Three laminate vanes, 58 x 4.9 x 129.7 mm, slide in this rotor of a vacuum pump and follow an iron cylinder's bore, 140 mm across and 130 mm long, whose axis lies 12 mm from the shaft's; 0.06 mm is set cold at the nearest line, on a feeler strip, and must not close when the rotor runs up to 40 K hotter than the cylinder. Measured along the shaft from mid length, two hardened sleeves of 30 mm bore and 32 mm length press on against the rotor's ends, a coupling with a 28 mm bore and an 8 mm key brings 20 N m at 1,420 rpm between z 98 and 128, and a fan with a 24 mm bore, an 8 mm key and an M10 end screw sits between z -98 and -130. Oil rooms 72 mm across in both end plates must reach the floors of the vane slots; 400 are needed yearly.

The bore sets the diameter: 140 - 2 x (12 + 0.06) = 115.88 mm. At 40 K above the cylinder its radius grows 12 x 10⁻⁶ x 58 x 40 = 0.03 mm, so 0.03 mm of the gap remains. The body is 129.86 mm long, which leaves 0.14 mm of end play. At 40 K above the cylinder it grows 12 x 10⁻⁶ x 130 x 40 = 0.06 mm more, so 0.08 mm remains.

A radial slot for a 58 mm vane would reach the axis. I offset the slots by 28 mm, so that they pass the 30 mm journals. At full stroke about 30 mm of each vane stays inside. The slots' floors end within 33 mm of the axis, inside the oil rooms. Slots open at both ends can be sawn and broached, and carry oil between the rooms.

Body and shaft are turned from one bar of ductile iron, then ground between centres and balanced. The plain mouth of an M10 hole gives a centre no seat, so at the fan end the hole has a 60° countersink 13 mm across; it runs 3.9 mm deep, to the thread's 8.5 mm core, and leaves 16.1 mm of full thread. At the drive end a centre's point could strike the bottom of a bare 5 mm cone, 4.3 mm down, so a 2 mm pilot hole runs on to 6 mm below the shaft's face. At the coupling's keyway, taken as 24 mm round, the torque gives 16 x 20,000 / (π x 24³) = 7 MPa.

The model, in build123d:

```python
"""Rotor."""

from math import cos, radians, sqrt
from build123d import *

BORE = 140
STAGE_L = 130
ECCENTRIC = 12
SEAL_GAP = 0.06
ROTOR_D, ROTOR_L = BORE - 2 * (ECCENTRIC + SEAL_GAP), STAGE_L - 0.14  # 40 K hotter than the cylinder, the rotor keeps 0.08 of end float
SLOT_W, SLOT_OFFSET, SLOT_FLOOR, SLOT_EASE, SLOT_ANGLES = 5, 28, -11, 0.6, (60, 180, 300)  # over half of a vane stays in its slot
JOURNAL_D, SHOULDER, DRIVE_D, DRIVE_END, FAN_SEAT_D, FAN_PLAY, FAN_END, CENTRE_D = 30.03, 98, 28, 128, 24, 0.02, 130, 5
FAN_CENTRE_D = 13  # a seat round the mouth of the M10 hole
KEY_W = 8
KEY_H = 7
KEY_L = 25
KEY_SUNK = 4
KEY_AT = 113
UP, DOWN = (Align.CENTER, Align.CENTER, Align.MIN), (Align.CENTER, Align.CENTER, Align.MAX)
Y = Vector(0, 1, 0)
Z = Vector(0, 0, 1)
SLOT_LIP = (sqrt((ROTOR_D / 2) ** 2 - (SLOT_OFFSET + SLOT_W / 2) ** 2) - SLOT_EASE, -SLOT_OFFSET - SLOT_W / 2)

class Holes:
    """Their mouths, the way out of the face, drill, depth; then thread, pitch and its depth."""
    def __init__(self, at, out, drill, depth, thread=0, pitch=0, tapped=0):
        self.at, self.out, self.drill, self.depth = at, out, drill, depth
        self.thread, self.pitch, self.tapped = thread, pitch, tapped


FAN_TAP = Holes([(0, 0, -FAN_END)], -Z, 8.5, 26, 10, 1.5, 20)
PILOT = Holes([(0, 0, DRIVE_END)], Z, 2, 6)  # clears the centre's point


def seats(holes, lift=0):
    return [Plane(Vector(p) + holes.out * lift, z_dir=holes.out).location for p in holes.at]


def drill(*sets):
    for holes in sets:
        with Locations(*seats(holes)):
            Cylinder(holes.drill / 2, holes.depth, align=DOWN, mode=Mode.SUBTRACT)
            if holes.thread:  # with no pitch it is reamed
                Cylinder(holes.thread / 2, holes.tapped, align=DOWN, mode=Mode.SUBTRACT)


def turned(*corners):
    """A body of revolution from (diameter, z) corners."""
    with BuildPart() as body:
        with BuildSketch(Plane.XZ):
            Polygon(*[(d / 2, z) for d, z in corners], align=None)
        revolve(axis=Axis.Z)
    return body.part


def key_seat(d, z):
    return Plane((0, d / 2 - KEY_SUNK, z), x_dir=Z, z_dir=Y).location


def make_key():
    with BuildPart() as key:
        with BuildSketch():
            SlotOverall(KEY_L, KEY_W)
        extrude(amount=KEY_H)
    return key.part


with BuildPart() as rotor:
    Cylinder((FAN_SEAT_D - FAN_PLAY) / 2, FAN_END, align=DOWN)
    Cylinder(DRIVE_D / 2, DRIVE_END, align=UP)
    Cylinder(JOURNAL_D / 2, 2 * SHOULDER)
    chamfer(rotor.edges().group_by(Axis.Z)[0] + rotor.edges().group_by(Axis.Z)[-1], 1)
    with BuildSketch():
        Circle(ROTOR_D / 2)
        with Locations(*[Rot(Z=a) for a in SLOT_ANGLES]):
            with Locations((SLOT_FLOOR, -SLOT_OFFSET)):
                Rectangle(ROTOR_D, SLOT_W, align=(Align.MIN, Align.CENTER), mode=Mode.SUBTRACT)
            with Locations(SLOT_LIP):
                Rectangle(3, 3, rotation=-45, align=Align.MIN, mode=Mode.SUBTRACT)  # chamfers the lip that the vane leans on
    extrude(amount=ROTOR_L / 2, both=True)
    for d, z in (DRIVE_D, KEY_AT), (FAN_SEAT_D, -KEY_AT):
        add(key_seat(d, z) * make_key(), mode=Mode.SUBTRACT)
    drill(FAN_TAP, PILOT)
    for d, end, side in (CENTRE_D, DRIVE_END, 1), (FAN_CENTRE_D, -FAN_END, -1):
        add(turned((0, end), (d, end), (0, end - side * d * cos(radians(30)))), mode=Mode.SUBTRACT)  # 60 degree seats, for grinding

result = rotor.part
```
